- Joins the lower bone of a robot finger to its fingertip, and folds when a link pushes its heel.
- Positions are (back, up) in mm from the middle joint, finger straight.
- Lower bone, joint at (0, 0), and fingertip, joint at (10.5, 42.5): both are 6 mm thick, lie on the thumb side behind 0.5 mm washers, and turn on 3 mm posts fixed in this part.
- Pushing link: pivots at (5, -20.5) on the other side, on a 3 mm post fixed here; up to 20 N. It sweeps over this part's face.
- All posts have flat heads, 5 mm across and 0.7 mm high.
- A sensor lead bows past both joints on the thumb side, and must be kept off the gripping side near (8.5, 25.5).
- Bending at the middle joint: 0.29 N m.
- Space across the finger: 5.5 mm, including one washer.
- 800 a year; dry rooms.

With 5.5 mm to fill and a 0.5 mm washer to leave room for, the plate is 5 mm thick. The stress is low: at the middle joint it is about 14 mm wide, so 0.29 N m gives only a few MPa. Laser-cut acetal sheet is strong enough and needs no mould.

Position and squareness of the posts matter more, so all holes are bored on the mill after cutting. They are 2.97 mm for a press fit on the 3 mm barrels, with a small lead-in. The two joint posts enter from the link's side, and their heads sit 0.75 mm deep, so the link sweeps over them freely. The heel's post enters from the thumb side.

The eyes are 8.4 mm across at the middle joint and 7.6 mm at the heel, which leaves a rim of over 1 mm round each head's 5.3 mm seat. The gripping side is slightly hollow. A fourth hole takes a 3 x 10 mm steel dowel, which stands 5 mm out and holds back the lead's bow.

The part in OpenSCAD (millimetres):

```openscad
// Middle segment.

$fn = 96;

MIDDLE_T = 5;
MIDDLE_JOINT = [18.5, 46];
HEEL = [23.5, 25.5];
TIP_JOINT = [29, 88.5];
POST_EYE = 3.8;
JOINT_EYE = 4.2;
MIDDLE_WHEELS = [
    [each HEEL, POST_EYE],
    [40, 43, -12],
    [25, 64, 10],
    [each TIP_JOINT, 5.5],
    [-36, 80, -60],
    [each MIDDLE_JOINT, JOINT_EYE]
];
GUARD_PIN_AT = [27, 71.5];
PRESS_BORE = 2.97;
LEAD_IN = 0.3;
SEAT_D = 5.3;
JOINT_SEAT = 0.75;
LINK_SEAT = 1;
ARC_STEPS = 48;
eps = 0.01;


function polar(r, angle) = r * [cos(angle), sin(angle)];

function turn(angle) = (angle % 360 + 360) % 360;

// The direction, square to the belt, in which it leaves wheel a for wheel b.
function span_angle(a, b) =
    atan2(b.y - a.y, b.x - a.x)
    - acos((a[2] - b[2]) / norm([b.x - a.x, b.y - a.y]));

// The belt's contact with one wheel, between two span angles.
function wrap(wheel, from, to) =
    let (way = sign(wheel[2]), sweep = way * turn(way * (to - from)))
    [for (i = [0 : ARC_STEPS])
        [wheel.x, wheel.y] + polar(wheel[2], from + sweep * i / ARC_STEPS)];

// The outline of a belt laid anticlockwise round wheels [x, y, radius]; one of negative radius presses it in from outside.
module belt(wheels) {
    n = len(wheels);
    spans = [for (i = [0 : n - 1]) span_angle(wheels[i], wheels[(i + 1) % n])];
    polygon([for (i = [0 : n - 1])
        each wrap(wheels[i], spans[(i + n - 1) % n], spans[i])]);
}

// A hole through the plate. It has a lead-in on the entry side (1: top, -1: underside), below a head's seat so deep in that side.
module post_bore(at, side, seat = LINK_SEAT) {
    translate([at.x, at.y, side > 0 ? MIDDLE_T : 0])
        rotate([side > 0 ? 0 : 180, 0, 0]) {
            translate([0, 0, -MIDDLE_T - eps])
                cylinder(h = MIDDLE_T + 2 * eps, d = PRESS_BORE);
            if (seat > 0)
                translate([0, 0, -seat])
                    cylinder(h = seat + eps, d = SEAT_D);
            translate([0, 0, -seat - LEAD_IN])
                cylinder(h = LEAD_IN + eps, r1 = PRESS_BORE / 2, r2 = PRESS_BORE / 2 + LEAD_IN + eps);
        }
}

module middle_bores(drive) {
    post_bore(MIDDLE_JOINT, -1, JOINT_SEAT);
    post_bore(TIP_JOINT, -1, JOINT_SEAT);
    post_bore(drive, 1);
    post_bore(GUARD_PIN_AT, 1, 0);
}


translate([-MIDDLE_JOINT.x, -MIDDLE_JOINT.y, 0])
    difference() {
        linear_extrude(MIDDLE_T) belt(MIDDLE_WHEELS);
        middle_bores(HEEL);
    }
```
